A robot hand picks grapes with digits of two segments. Design the outer one, which ends in the fingertip. Six are needed a year.

Datum: the middle joint's axis, x along it, y toward the back of the hand, z toward the tip.

- The inner segment ends in a fork with a 17 mm gap, 26 mm wide outside and rounded to a 5 mm radius about the joint. A 4 mm steel pin crosses it.
- A steel link, 2 mm thick, runs beside the fork at x = 13.6 and curls the segment. It turns on a 3 mm grooved pin at y = 11, z = -1. It may be on either side.
- A rubber pad, 12 × 14 × 3 mm, starts at y = -14.7, z = 35.4 and leans 20° toward +y, so that opposing pads meet flat.
- Pinch at the pad: 27 N.
- Juice and dust; no edges that cut fruit.

The curved shape, with a crossbar and a window, suits powder-printed PA12: no tool for six pieces, and no sharp metal near the grapes. The joint hole is reamed to 4.1 mm to run on the pin.

The tongue is 16.4 mm wide, 0.3 mm short of the fork on each side, and tapers to 12 mm at the pad. The claw is bent 15° inward, and a flat at its end gives the pad its angle.

The link pushes on a 7 mm bar across the heel. The bar is as wide as the fork and clears its rounded ends by about 2.5 mm. It is drilled right through, so the link can go on either side. Balancing 27 N at 35 mm on a 10 mm lever takes about 95 N there.

A window leaves two bars about 3 mm thick, one at the front and one at the back. They work as a push and a pull of some 60 N, or about 1.5 MPa. The pinch also bends each bar, which adds roughly 10 MPa.

CAD program (build123d, mm):

```python
"""Outer segment. A slim, open claw; the curling link pushes on the bar across its heel."""

import math
from build123d import *

PRINT_PLAY = 0.3
FINGER_W = 26
FINGER_END_T = 10
SEGMENT = 50
TIP_BEND = 15
TIP_W = 12
HORN_D = 7
TIP_START = 38
TIP_BEVEL = 35
GEARBOX_W = 16
FORK_W = GEARBOX_W + 1
TONGUE_W = FORK_W - 2 * PRINT_PLAY
LINK_TIP = (11, -1)
CURL_PIN = 3
FINGER_PIN = 4
UP = (Align.CENTER, Align.CENTER, Align.MIN)
X = Vector(1, 0, 0)


def half_section(*corners):
    """Half of a turned piece through (diameter, z) corners; a third number chamfers that corner."""
    spots, points = [Vector(c[0] / 2, c[1]) for c in corners], []
    for k, corner in enumerate(corners):
        neighbours = (spots[k - 1], spots[(k + 1) % len(spots)])
        points += [spots[k] + (n - spots[k]).normalized() * corner[2] for n in neighbours] if len(corner) > 2 else [spots[k]]
    return outline(Plane.XZ, *[(p.X, p.Y) for p in points])


def outline(plane, *corners):
    """A closed outline on a plane; a third number rounds that corner."""
    with BuildSketch() as sketch:
        with BuildLine():
            Polyline(*[c[:2] for c in corners], close=True)
        make_face()
        for c in corners:
            if len(c) > 2:
                fillet(sketch.vertices().sort_by_distance((c[0], c[1], 0))[0], c[2])
    face = sketch.face()
    return plane * (face if face.normal_at().Z > 0 else -face)


def mirrored(half, axis=0):
    """The corners of a symmetric outline, from those of one half."""
    return [*half, *[tuple(-v if k == axis else v for k, v in enumerate(c)) for c in reversed(half) if c[axis]]]


def facing(at, way):
    """A place at a point, with its z along way."""
    return Plane(Vector(at), z_dir=way).location


def drill(mouths, along, d, depth, point=False):
    """Holes from these mouths; with `point`, a blind one ends in the drill's point."""
    tool = Solid.revolve(half_section((0, 0), (d, 0), (d, depth), (0, depth + 0.3 * d * point)), 360, Axis.Z)
    add([facing(mouth, along) * tool for mouth in mouths], mode=Mode.SUBTRACT)


def barrel(at, way, d, length, mode=Mode.ADD):
    with Locations(facing(at, way)):
        Cylinder(d / 2, length, align=UP, mode=mode)


r, bent = FINGER_END_T / 2, Rot(TIP_BEND, 0, 0)
heel, tip = Vector(*LINK_TIP).rotate(Axis.Z, -TIP_BEND), (SEGMENT - TIP_START) * math.tan(math.radians(TIP_BEVEL)) - r
with BuildPart() as segment:
    extrude(bent * outline(Plane.YZ, (-r, 0), (0, -r + 1), (heel.X, heel.Y - 2), (heel.X + HORN_D / 2 - 0.3, heel.Y), (tip + 5, TIP_START, 20), (tip + 2, SEGMENT + 1, 1), (tip, SEGMENT),
                           (-r, TIP_START)), TONGUE_W / 2, both=True)
    extrude(bent * outline(Plane.XZ, *mirrored([(TONGUE_W / 2 + 1, -2 * r), (TONGUE_W / 2 + 1, 0), (TIP_W / 2, TIP_START), (TIP_W / 2, SEGMENT + r)])), 4 * r, both=True, mode=Mode.INTERSECT)
    barrel((-TONGUE_W / 2, 0, 0), X, 2 * r + 1, TONGUE_W)
    barrel((-FINGER_W / 2, *LINK_TIP), X, HORN_D, FINGER_W)
    extrude(bent * outline(Plane.YZ, (3 - r, 7, 2), (heel.X - 0.5, 5, 2), (tip + 2, TIP_START - 3, 1.5), (3 - r, TIP_START - 3, 1.5)), FINGER_W, both=True, mode=Mode.SUBTRACT)
    drill([(-FINGER_W / 2, 0, 0)], X, FINGER_PIN + 0.1, FINGER_W)
    drill([(-FINGER_W / 2, *LINK_TIP)], X, CURL_PIN, FINGER_W)

result = segment.part
```
